Design the ring that guides the vanes of a pump section. Angles are about the shaft axis.

- Inside turns a rotor of 55 mm diameter with twelve radial vanes, 2 mm thick and 10 mm high. Rotor and vanes are 17.96 mm wide and need 0.04 mm of side play in all.
- Two strokes a turn, about 20 cm³ a turn in total.
- Inlet zones are centred at 0° and 180°, outlet zones at 90° and 270°. Turning the ring over must reverse the pump.
- Each vane presses on the ring with up to 576 N; oil reaches 160 bar.
- The ring is clamped between two castings, at least 98 mm square, by four M12 screws on a 73 mm square. O-rings seal both faces out to 85.8 mm diameter.
- Two 5 mm dowels stand at 35.5 mm radius, at 90° and 270°.
- Inlet oil must cross the ring near 0° and 180°, between 25 and 38 mm radius.
- 3,000 a year.

Vane tips rub on the bore under 576 N each, so I choose 100Cr6. It is milled soft, with all holes drilled, then hardened; faces and oval are ground and the oval polished.

Radii of 31.5 and 28 mm at 18 mm width give 20.5 cm³ after deducting the vanes, and leave the rotor 0.5 mm at the closest point. Four arcs of constant radius span 34° each, more than the 30° between vanes, so they part inlet from outlet. Tangent arcs join them, so the vanes meet no step in slope.

The long axis lies 45° from the dowels. Turning the ring over therefore moves it by 90° and swaps the rising and falling ramps, which reverses the pump. An arrow engraved in one side shows the direction.

Oil crosses through two rows of five holes. They shrink from 4.5 mm in the middle to 3 mm at the ends. The oval comes nearest at one end of each row, and 2.7 mm of wall is left there.

The part in build123d (millimetres):

```python
"""Front cam ring."""

import math
from types import SimpleNamespace
from build123d import *

FRONT = SimpleNamespace(
    width=18, side=98, bolt_pitch=73, bolt=12, pitch=1.75, tap_drill=10.2, bolt_length=100, turn=0,
    major=31.5, minor=28, ramp_r=19.5, rotor_d=55, teeth=26, vane_h=10, root_r=19, root_d=3.5, feed_r=17.5,
    inlet_r=31.5, inlet_w=13, outlet_r=28, outlet_w=6, hole_r=35.5, oil_holes=(3, 4, 4.5, 4, 3),
    pin_d=5, pin_length=30, plate_d=80, bore=23, spring_d=40, wire=3.5, coils=2, spring_length=17, spring_free=23)
REAR = SimpleNamespace(
    width=26, side=81, bolt_pitch=60, bolt=10, pitch=1.5, tap_drill=8.5, bolt_length=75, turn=45,
    major=24.5, minor=22, ramp_r=15.5, rotor_d=43, teeth=20, vane_h=7.5, root_r=15, root_d=3, feed_r=14,
    inlet_r=25, inlet_w=11, outlet_r=22, outlet_w=5, hole_r=28.5, oil_holes=(2.5, 3, 3.5, 3, 2.5),
    pin_d=4, pin_length=35, plate_d=65, bore=19, spring_d=24, wire=3, coils=4, spring_length=24, spring_free=29)
DWELL, LONG_AXIS = 34, -45  # sealing arc and the oval's long axis, degrees
OIL_HOLE_STEP = 10  # degrees
PIN_PLAY = 0.1
PIN_SLIP = 0.03
PIN_FIT = 0.01
FRONT.in_plate, FRONT.in_housing = -PIN_FIT, PIN_SLIP  # the dowels stand in the piece that their section is built on
REAR.in_plate, REAR.in_housing = PIN_PLAY, -PIN_FIT
ARROW_TIP, ARROW_W, ARROW_H = (10, 0), 1.5, 0.3  # engraved in each ring's far side
ARROW_STROKES = ((20, 180), (6, 145), (6, -145))  # length and angle from the tip
BODY_L, HOUSING_L = 62, 64
HOUSING_Z = -BODY_L - FRONT.width
REAR_RING_Z = HOUSING_Z - HOUSING_L
COVER_Z = REAR_RING_Z - REAR.width
FRONT.z, REAR.z = HOUSING_Z, COVER_Z
FRONT.thread, REAR.thread = 21, 17.5  # tapped depths


def polar(r, angle):
    return Vector(r, 0).rotate(Axis.Z, angle)


def square(s, grow=0):
    """A section's outline; its corners are centred on the bolts."""
    return RectangleRounded(s.side + 2 * grow, s.side + 2 * grow, (s.side - s.bolt_pitch) / 2 + grow)


def bolts(s):
    return GridLocations(s.bolt_pitch, s.bolt_pitch, 2, 2)


def pins(s):
    return PolarLocations(s.hole_r, 2, 90)


def cam_arcs(s):
    """The oval as tangent arcs (centre, radius, from, to): four sealing arcs, and ramps of two arcs each."""
    start, end = DWELL / 2, 90 - DWELL / 2
    rise, near = s.major - s.minor, s.major - s.ramp_r
    far = rise * (2 * near - rise) / (2 * near * (1 - math.cos(math.radians(end - start))) - 2 * rise)
    step = polar(near, start) + polar(far, end)
    meet = math.degrees(math.atan2(step.Y, step.X))
    half = [(0, 0, s.major, -start, start), (near, start, s.ramp_r, start, meet), (-far, end, s.minor + far, meet, end),
            (0, 0, s.minor, end, 180 - end), (-far, 180 - end, s.minor + far, 180 - end, 180 - meet),
            (near, 180 - start, s.ramp_r, 180 - meet, 180 - start)]
    return [(polar(off, way + t), r, a + t, b + t) for t in (LONG_AXIS, LONG_AXIS + 180) for off, way, r, a, b in half]


def oil_holes(s):
    """Two graded rows that carry inlet oil across the ring: (place, diameter)."""
    return [(polar(s.hole_r, row + (k - 2) * OIL_HOLE_STEP), d) for row in (0, 180) for k, d in enumerate(s.oil_holes)]


def arrow():
    """It points the way the shaft must turn; on a ring that is turned over it points the other way."""
    with BuildSketch() as mark:
        for length, angle in ARROW_STROKES:
            with Locations(polar(length / 2, angle) + ARROW_TIP):
                SlotCenterToCenter(length, ARROW_W, rotation=angle)
    return mark.sketch


s = FRONT

with BuildPart() as ring:
    with BuildSketch():
        with BuildLine():
            for centre, r, a, b in cam_arcs(s):
                CenterArc(centre, r, a, b - a)
        oval = make_face(mode=Mode.PRIVATE)
        square(s)
        add(oval, mode=Mode.SUBTRACT)
    extrude(amount=s.width)
    with bolts(s):
        Hole((s.bolt + 1) / 2)
    with pins(s):
        Hole((s.pin_d + PIN_PLAY) / 2)
    for place, d in oil_holes(s):
        with Locations(place):
            Hole(d / 2)
    with BuildSketch(Plane((s.side / 2, 0, s.width / 2), x_dir=(0, -1, 0), z_dir=(1, 0, 0))):
        add(arrow())
    extrude(amount=-ARROW_H, mode=Mode.SUBTRACT)

result = ring.part
```
